Between the copper and the steel of each stator slot in a 400 V inverter-fed motor there must be insulation that lasts at 135 °C. The slot is 180 mm long and open toward the bore; its straight flanks stand 3.6 mm apart at radius 36.3 mm and 5.7 mm apart at 48.3 mm, where a round end of 2.8 mm radius begins. After winding, a glass-fibre wedge 1.3 mm thick is pushed in behind the tooth tips; it closes the mouth and keeps the copper off them. The coils leave the core straight for about 3 mm before they bend, and every tenth of a millimetre taken here is lost to copper; the yearly need is 108,000.

Aramid paper stands the heat with margin and is tough enough for wires to be drawn in over it. At 0.25 mm it takes little from a slot only 3.6 mm wide at its narrow end. A moulded liner would need thicker walls.

I cut it as a flat strip on a steel-rule die and fold it hot over a former into a U that follows the slot's flanks and round end. It has 0.03 mm of play all round, so that it slides in, and varnish fills that later.

The liner is 186 mm long, and so stands 3 mm out of the core at each end. That keeps the wires off the sheets' sharp edge, and ends about where the coils begin to bend. The legs stop at radius 36.4 mm, just behind the tooth tips, and leave the mouth open for winding.

The model, in FreeCAD:

```python
"""Slot liner."""

import FreeCAD as App
import Part
from FreeCAD import Vector
from math import cos, radians, sin, tan

SHEET_T = 0.5
SHEETS = 360
CORE_L = SHEETS * SHEET_T
SLOTS = 36
TOOTH_W = 2.75
SHOULDER_R = 36.3
SLOT_END_R = 48.3
SLOT_PITCH = 360 / SLOTS
LINER_T = 0.25
LINER_PLAY = 0.03
LINER_CUFF = 3
LINING = LINER_T + LINER_PLAY


def slope(angle):
    return tan(radians(angle))


SLOT_LEAN = SLOT_PITCH / 2


def slot_half(r):
    """Half the width of a stator slot at r along its middle."""
    return r * slope(SLOT_LEAN) - TOOTH_W / 2 / cos(radians(SLOT_LEAN))


SLOT_END_D = 2 * slot_half(SLOT_END_R) * cos(radians(SLOT_LEAN))


def slot_shape(inset, start):
    """The slot along +x from the radius start to its round end, less inset all round."""
    r = SLOT_END_D / 2 - inset
    x, y = SLOT_END_R - r * sin(radians(SLOT_LEAN)), r * cos(radians(SLOT_LEAN))
    half = slot_half(start) - inset / cos(radians(SLOT_LEAN))
    sides = Part.makePolygon([Vector(x, y, 0), Vector(start, half, 0),
                              Vector(start, -half, 0), Vector(x, -y, 0)])
    end = Part.Arc(Vector(x, -y, 0), Vector(SLOT_END_R + r, 0, 0), Vector(x, y, 0))
    return Part.Face(Part.Wire(sides.Edges + [end.toShape()]))


LINER_FROM, LINER_L = SHOULDER_R + 0.1, CORE_L + 2 * LINER_CUFF


def liner_section():
    film = slot_shape(LINER_PLAY, LINER_FROM)
    film = film.cut(slot_shape(LINING, LINER_FROM - 1))
    return film.Faces[0]


liner = liner_section().extrude(Vector(0, 0, LINER_L))

result = liner
Part.show(result)
```
